Two lithium packs, each 150 x 48 x 36 mm and 0.42 kg, travel under the belly of a field robot. Design what holds them.

Datum: the middle of the robot, at the underside of its frame, which is 146 mm above ground; x is forward. Two rails run along x at y = ±85, with slots below that take M4 nuts anywhere. The packs lie lengthwise along x, centred at y = ±97, each on 3 mm foam and held by two 20 mm hook-and-loop straps at x = ±50.

Room: the tyres leave 181 mm along x between them, up to 21 mm below the frame. Above that, the legs leave 236 mm. The tyres' inner faces are at y = ±112. Stay within y = ±154 and at least 70 mm off the ground.

The packs warm up in use and need air. Clods will knock the underside. It must come off from below with one tool. We need one.

One tray is needed, so I laser-cut a single blank of 1.5 mm 5052 and bend it, which takes no tooling and bends at a 1.5 mm radius without cracking.

The tray is 168 x 272 x 60 mm. At 168 mm it passes between the tyres with 6.5 mm at each end, and it hangs 86 mm above ground. The two end walls carry lips 19 mm wide, which run out under the rails. Four M4 screws at x = ±95, y = ±85 hold it from below. The lips measure 206 mm from tip to tip. Along the whole end wall they would reach y = ±131 and catch on the tyres by 12.5 mm at each end on the way down, and taking the wheels off needs a second tool. So the lips end at y = ±105, and come down inside the tyres with 7 mm to spare on each side. Beside them the end walls stop 5 mm below the frame. The lips are bent first, then the four walls; 2 mm of relief at the corners keeps the bends from tearing.

Eight slots of 24 x 3 mm let the straps pass under the floor and round each pack. Six slanting slots, 5 mm wide, in each side wall let air to the packs. The edges are brushed, so that they don't cut leads, and powder coat keeps off spray and soil.

The model, in CadQuery:

```python
"""Battery tray. z = 0 is the underside of its floor, 60 mm below the frame's underside."""

import cadquery as cq

CLEAR = {2.5: 2.9, 3: 3.4, 4: 4.5, 5: 5.5}
EDGE_BREAK = 0.3
RAIL_Y = 85
SHEET = 1.5
SHEET_R = 1.5
TRAY_L, TRAY_W, TRAY_H, TRAY_LIP, TRAY_GAP, TRAY_RELIEF, TRAY_BOLT_X = 168, 272, 60, 19, 0.7, 2, 95
TRAY_LIP_END = 105  # the tyres' inner faces are at y = 112
WAVE_X, WAVE_Z, WAVE_RUN, WAVE_RISE, WAVE_SAG, WAVE_W = range(-88, -10, 13), 11, 30, 40, 2, 5
PACK = (150, 48, 36)
PACK_Y = 97
STRAP_X = 50
STRAP_SLOT = (24, 3)
STRAP_SLOTS = [(sx * STRAP_X, sy * PACK_Y + k * (PACK[1] + STRAP_SLOT[1]) / 2) for sx in (-1, 1) for sy in (-1, 1) for k in (-1, 1)]
SIDES = (-1, 1)


def block(x, y, z):
    """A box between the given limits."""
    return cq.Workplane(origin=(min(x), min(y), min(z))).box(abs(x[1] - x[0]), abs(y[1] - y[0]), abs(z[1] - z[0]), centered=False)


def break_edges(sheet, size, thickness=SHEET):
    """Breaks the cut edges on both faces of a sheet, but for the holes that fasteners fill."""

    def across(e):
        return e.geomType() == "LINE" and abs(e.Length() - thickness) < 1e-4

    cuts = sheet.faces().filter(lambda f: any(across(e) for e in f.Edges()))
    return cuts.edges().filter(lambda e: not across(e) and not e.IsClosed()).chamfer(size)


def span(size, middle=0):
    return middle - size / 2, middle + size / 2


def wave_slots():
    """The wavy cooling slots beside the packs, along and up the wall."""
    slots = cq.Workplane("XZ")
    for x in WAVE_X:
        foot, waist, tip = [(x + k * WAVE_RUN / 2, WAVE_Z + k * WAVE_RISE / 2) for k in range(3)]
        wave = cq.Workplane("XZ", origin=(0, TRAY_W / 2, 0))
        if x > -TRAY_L / 2:  # the wall's end cuts the first one short
            wave = wave.moveTo(*foot).sagittaArc(waist, WAVE_SAG)
        else:
            wave = wave.moveTo(*waist)
        wave = wave.sagittaArc(tip, -WAVE_SAG)
        slots = slots.add(wave.offset2D(WAVE_W / 2).extrude(TRAY_W))
    return slots.combine()


x, y, bend = TRAY_L / 2, TRAY_W / 2, SHEET + SHEET_R
above = bend + TRAY_RELIEF

# floor, side walls and lips
tray = (
    cq.Workplane("XZ", origin=(0, y - above, 0))
    .moveTo(-x - TRAY_LIP, TRAY_H)
    .lineTo(-x - SHEET_R, TRAY_H)
    .tangentArcPoint((bend, -bend))
    .lineTo(SHEET - x, bend)
    .tangentArcPoint((SHEET_R, -SHEET_R))
    .lineTo(x - bend, SHEET)
    .tangentArcPoint((SHEET_R, SHEET_R))
    .lineTo(x - SHEET, TRAY_H - bend)
    .tangentArcPoint((bend, bend))
    .lineTo(x + TRAY_LIP, TRAY_H)
    .lineTo(x + TRAY_LIP, TRAY_H - SHEET)
    .lineTo(x + SHEET_R, TRAY_H - SHEET)
    .tangentArcPoint((-SHEET_R, -SHEET_R))
    .lineTo(x, bend)
    .tangentArcPoint((-bend, -bend))
    .lineTo(bend - x, 0)
    .tangentArcPoint((-bend, bend))
    .lineTo(-x, TRAY_H - bend)
    .tangentArcPoint((-SHEET_R, SHEET_R))
    .lineTo(-x - TRAY_LIP, TRAY_H - SHEET)
    .close()
    .extrude(TRAY_W - 2 * above)
)
for s in SIDES:  # the lips end short of the tyres, so that the tray drops straight out
    tray = tray.cut(block(span(2 * TRAY_L), (s * TRAY_LIP_END, s * y), (TRAY_H - above, 2 * TRAY_H)))

# floor and end walls
ends = (
    cq.Workplane("YZ", origin=(above - x, 0, 0))
    .moveTo(-y, TRAY_H)
    .lineTo(SHEET - y, TRAY_H)
    .lineTo(SHEET - y, bend)
    .tangentArcPoint((SHEET_R, -SHEET_R))
    .lineTo(y - bend, SHEET)
    .tangentArcPoint((SHEET_R, SHEET_R))
    .lineTo(y - SHEET, TRAY_H)
    .lineTo(y, TRAY_H)
    .lineTo(y, bend)
    .tangentArcPoint((-bend, -bend))
    .lineTo(bend - y, 0)
    .tangentArcPoint((-bend, bend))
    .close()
    .extrude(TRAY_L - 2 * above)
)
tray = tray.union(ends)
for s in SIDES:
    tray = tray.union(block(span(TRAY_L), (s * y, s * (y - SHEET)), (above, TRAY_H)))
    tray = tray.union(block((s * x, s * (x - SHEET)), span(TRAY_W - 2 * (SHEET + TRAY_GAP)), (above, TRAY_H - above)))

tray = tray.cut(wave_slots())
tray = tray.cut(cq.Workplane().pushPoints(STRAP_SLOTS).slot2D(*STRAP_SLOT).extrude(SHEET))
tray = tray.cut(
    cq.Workplane(origin=(0, 0, TRAY_H))
    .rarray(2 * TRAY_BOLT_X, 2 * RAIL_Y, 2, 2)
    .circle(CLEAR[4] / 2)
    .extrude(-SHEET)
)

result = break_edges(tray, EDGE_BREAK)
```
